In a power feed's magnetic clutch, this part carries the driven gear and grips a steel plate below it when the coil is on. Without current it runs free on the shaft. Heights are up from the friction face; ring sizes are diameters.
- Shaft: 10 mm, with a dry bush 10 x 12 x 15 mm. Thrust washers lie at 0 and 18 mm, with 0.2 mm of end play.
- Plate: 33 to 62 mm, slotted from 45.8 to 52 mm.
- Fixed coil cup: poles 26.5 to 34.2 mm and 59.8 to 63.5 mm, ending 4.5 mm up. Flux enters across 0.25 mm radial gaps.
- Gear: a helical nylon ring moulded on, 9 mm wide at the teeth but only 3.4 mm where it grips this part, both centred 7.5 mm up, tooth roots at 77.6 mm.

It must hold 3.4 N m. A jam brings 5.7 N m, and 52 N along the shaft from the teeth. Up to 865 rpm, dry. 5,000 a year.

A small coil has to hold 3.4 N m, so the flux is used twice over. Two rings of slots, at 38 to 42 mm and 55.2 to 59.2 mm diameter, lie on either side of the plate's own slots. The flux then crosses the friction face four times instead of two, over lands of 260 to 280 mm² each.

The part is pressed from pure iron powder, which carries flux well, and sintered. Its walls are straight, and the slots come from the press tool. A 26 mm hub and a 64 mm rim bore leave the 0.25 mm gaps to the poles. The 3.5 mm web lies 1 mm below the pole ends, well beyond the 0.2 mm of end play. The hub is 17.8 mm long for the end play.

Twelve notches, 1 mm deep, turn the nylon gear. A groove 2 mm wide holds it against the thrust. A groove can't be pressed, so it is turned, together with the bore and friction face, which makes the face run true.

The part in build123d (millimetres):

```python
"""Clutch rotor. The slots of rotor and plate send the flux four times across four lands of like area."""

from math import cos, radians, sin
from build123d import *

ROTOR_R = 34.5
ROTOR_HUB_R = 13
ROTOR_BORE_R = 32
ROTOR_WEB = 3.5
ROTOR_RIM = 14
ROTOR_HUB = 17.8
ROTOR_BUSH = (10, 12, 15)
ROTOR_GROOVE = (6.5, 2, 0.8)
ROTOR_SLOTS = [(19, 21, 113), (27.6, 29.6, 115)]
ON_FLOOR = (Align.CENTER, Align.CENTER, Align.MIN)


def polar(radius, angle):
    return radius * cos(radians(angle)), radius * sin(radians(angle))


def turned(*points):
    """The (radius, z) section revolved about z."""
    with BuildPart() as part:
        with BuildSketch(Plane.XZ):
            Polygon(*points, align=None)
        revolve(axis=Axis.Z)
    return part.part


def tube(bore, outside, length):
    return turned((bore / 2, 0), (outside / 2, 0), (outside / 2, length), (bore / 2, length))


def sector(inner, outer, arc):
    """A part of a ring, with its middle on +x."""
    with BuildSketch() as ring:
        Circle(outer)
        Circle(inner, mode=Mode.SUBTRACT)
        Polygon((0, 0), *[polar(2 * outer, a) for a in (-arc / 2, 0, arc / 2)], align=None, mode=Mode.INTERSECT)
    return ring.sketch


def rotor_outline():
    with BuildSketch() as outline:
        Circle(ROTOR_R)
        with PolarLocations(ROTOR_R + 1, 12):  # keys for the nylon gear
            Circle(2, mode=Mode.SUBTRACT)
    return outline.sketch


def flux_slots(rings, start=0):
    """Three slots in each ring, with thin webs between them."""
    with BuildSketch() as slots:
        with PolarLocations(0, 3, start_angle=start):
            add([sector(*ring) for ring in rings])
    return slots.sketch


def rotor_blank():
    """z = 0 on the friction face."""
    with BuildPart() as rotor:
        extrude(rotor_outline(), ROTOR_RIM)
        with Locations((0, 0, ROTOR_WEB)):
            Cylinder(ROTOR_BORE_R, ROTOR_RIM, align=ON_FLOOR, mode=Mode.SUBTRACT)
        Cylinder(ROTOR_HUB_R, ROTOR_HUB, align=ON_FLOOR)
        extrude(flux_slots(ROTOR_SLOTS), ROTOR_WEB, dir=(0, 0, 1), mode=Mode.SUBTRACT)
    return rotor.part


height, width, depth = ROTOR_GROOVE
with BuildPart() as rotor:
    add(rotor_blank())
    with Locations((0, 0, height)):  # holds the gear against the thrust of its teeth
        add(tube(2 * (ROTOR_R - depth), 2 * ROTOR_R + 1, width), mode=Mode.SUBTRACT)
    Hole(ROTOR_BUSH[1] / 2)

result = rotor.part
```
